Two of these a year are needed, as a pair 182 mm apart, to carry a fuel cell stack in the nose of a rover. Each sticks out forwards from a frame post. Datum: the post's front face, x forwards.

- The post offers one M5 screw along x, which reaches 17 mm out of its face.
- The stack stands on rubber mounts with M4 studs, 5 mm long, at x = 51.7 and 141.7. Their seat is 10 mm above the screw's axis.
- A nose floor hangs from one M4 screw at x = 183.7, 10 mm below that axis.
- The front panel's inner face is at x = 192.1.
- Load: stack, hood and fans weigh 3.2 kg. In a bump of three times gravity each rail takes 47 N, centred at x = 97.
- Outdoor air, some spray.

The seats above and below are 20 mm apart and all take M4, so a 20 x 20 slotted profile in aluminium 6063-T6 gives both faces and all the threads by slot nuts. It is sawn to 190.7 mm, which reaches 7 mm past the floor's screw and leaves 1.5 mm to the front panel.

Only the rear end is tapped, M5 and 20 mm deep, in the profile's core for the post's screw. The front end carries nothing.

Bending is small: 47 N at 97 mm is 4.6 N m, or 6 MPa on a section modulus of about 750 mm³. The end joint matters more. The rail pries about its lower edge, 10 mm from the screw, which pulls the screw with 460 N; an M5 takes that easily. One screw doesn't stop the rail from turning about its own axis. The stack's feet and the nose floor do, as they tie the pair together.

The part in CadQuery (millimetres):

```python
"""Stack rail. Drawn at its place along the rover: the post's front face is at x = -433.35, and forwards is -x."""

import cadquery as cq

PLATE = 6.35
BAR = 20  # slotted aluminium profile 20 x 20, slot 5
SLOT_W, SLOT_LIP, SLOT_DEEP, SLOT_ROOM, BAR_CORE = 5, 1.8, 6.35, 11.5, 4.2
NOSE_X = -627
FRONT_X = -373
TOWER_GAP = 68
POST_OFF = TOWER_GAP / 2 + PLATE + BAR / 2
POST_X = FRONT_X - POST_OFF
STACK_RAIL_ENDS = (NOSE_X + 3, POST_X - BAR / 2)


def profile(x0, x1):
    """A length of slotted profile 20 x 20, slot 5, along x, with an M5 thread in its x1 end."""
    section = cq.Workplane("YZ", origin=(x0, 0, 0))
    bar = section.rect(BAR, BAR).extrude(x1 - x0).edges("|X").fillet(1.5)

    mouth, floor = BAR / 2 - SLOT_LIP, BAR / 2 - SLOT_DEEP
    half = [
        (SLOT_W / 2, BAR / 2 + 1),
        (SLOT_W / 2, mouth),
        (SLOT_ROOM / 2, mouth),
        (SLOT_ROOM / 2, 6.9),
        (SLOT_W / 2, floor),
    ]
    groove = section.polyline(half + [(-y, z) for y, z in half[::-1]]).close().extrude(x1 - x0)
    for angle in (0, 90, 180, 270):
        bar = bar.cut(groove.rotate((0, 0, 0), (1, 0, 0), angle))

    core = section.circle(BAR_CORE / 2).extrude(x1 - x0)
    thread = cq.Workplane("YZ", origin=(x1, 0, 0)).circle(5 / 2).extrude(-20)
    return bar.cut(core).cut(thread)


result = profile(*STACK_RAIL_ENDS)
```
